This hub carries a small driven wheel on the middle axle of a sewer crawler. 400 a year. Distances run along the axle from its shoulder, outward positive.
- Axle: 15 mm journal inside the shoulder, coned down to 14.4 mm over its last 0.8 mm; outside it a hexagon, 9.95 mm across flats, to +6.5. An M6 bolt with an 18 mm washer clamps the hub against the shoulder.
- Tyre: 60 mm inside diameter, bonded on, from −14 to +1.
- The fixed cover behind has a 54 mm boss ending at −10 and a 30 mm seal boss ending at −3.5; its flat face is at −14.5. Nothing may rub.
- Keep coarse grit away from the shaft seal, whose lip faces outward in the 30 mm boss.
- Torque 8 N m at peak; 314 N radial if the machine drops.
- Wet grit and sewage; the wheel is changed in the field.

The hub has to reach back over two fixed bosses and still centre on a short piece of axle. Everything but the drive is round, so I turn it from aluminium bar and broach the hexagon.

The inner side is stepped to follow the cover. A 55.2 mm recess clears the large boss by 0.6 mm all round, and a 31.5 mm recess surrounds the seal boss with 0.75 mm. That narrow, stepped gap is the grit shield. A 15.03 mm pilot centres the hub on the journal, so the hexagon only drives. At 8 N m its flats see roughly 80 MPa near the corners, well under the alloy's 276 MPa yield.

The hexagon's boss ends at +7, half a millimetre beyond the axle, so the washer presses on the hub and not on the shaft. It tapers from 30 to 22 mm, which leaves the washer a full seat. The rim is 15 mm wide, the width of the tyre.

The part in CadQuery (millimetres):

```python
"""Small hub. z runs outward along the axle, whose shoulder lies at z = 57.5."""

import math
import cadquery as cq

LEAD_IN = 0.5
SMALL_W = 15
SMALL_X = 43.5
SMALL_HUB_D, SMALL_BOSS_D = 60, 22
SPACER_X = 48
JOURNAL_D = 15
AXLE_HEX = 10
AXLE_SHOULDER = 57.5
AXLE_END = 64
BOSS_D = 54
SEAL_BOSS_D = 30
SEAL_BOSS_X = 54


def axle_socket(start):
    """The bore of a hub from its hexagon to its inner face: a pilot, then a grit shield round the seal."""
    floor, shield, pilot = SEAL_BOSS_X + 0.5, SEAL_BOSS_D / 2 + 0.75, JOURNAL_D / 2 + 0.015
    return [(0, AXLE_SHOULDER), (pilot, AXLE_SHOULDER), (pilot, floor + LEAD_IN), (pilot + LEAD_IN, floor), (shield, floor), (shield, start)]


def small_hub_profile():
    r, face, clear = SMALL_HUB_D / 2, SMALL_X + SMALL_W, BOSS_D / 2 + 0.6
    return [*axle_socket(SPACER_X), (clear, SPACER_X), (clear, SMALL_X), (r, SMALL_X), (r, face), (SMALL_BOSS_D / 2 + 4, face),
            (SMALL_BOSS_D / 2, AXLE_END + 0.5), (0, AXLE_END + 0.5)]


hexagon = (
    cq.Workplane("XY", origin=(0, 0, AXLE_SHOULDER))
    .polygon(6, 2 * AXLE_HEX / math.sqrt(3))
    .extrude(AXLE_END + 0.5 - AXLE_SHOULDER)
)

hub = (
    cq.Workplane("XZ")
    .polyline(small_hub_profile())
    .close()
    .revolve(360, (0, 0, 0), (0, 1, 0))
    .cut(hexagon)
)

result = hub
```
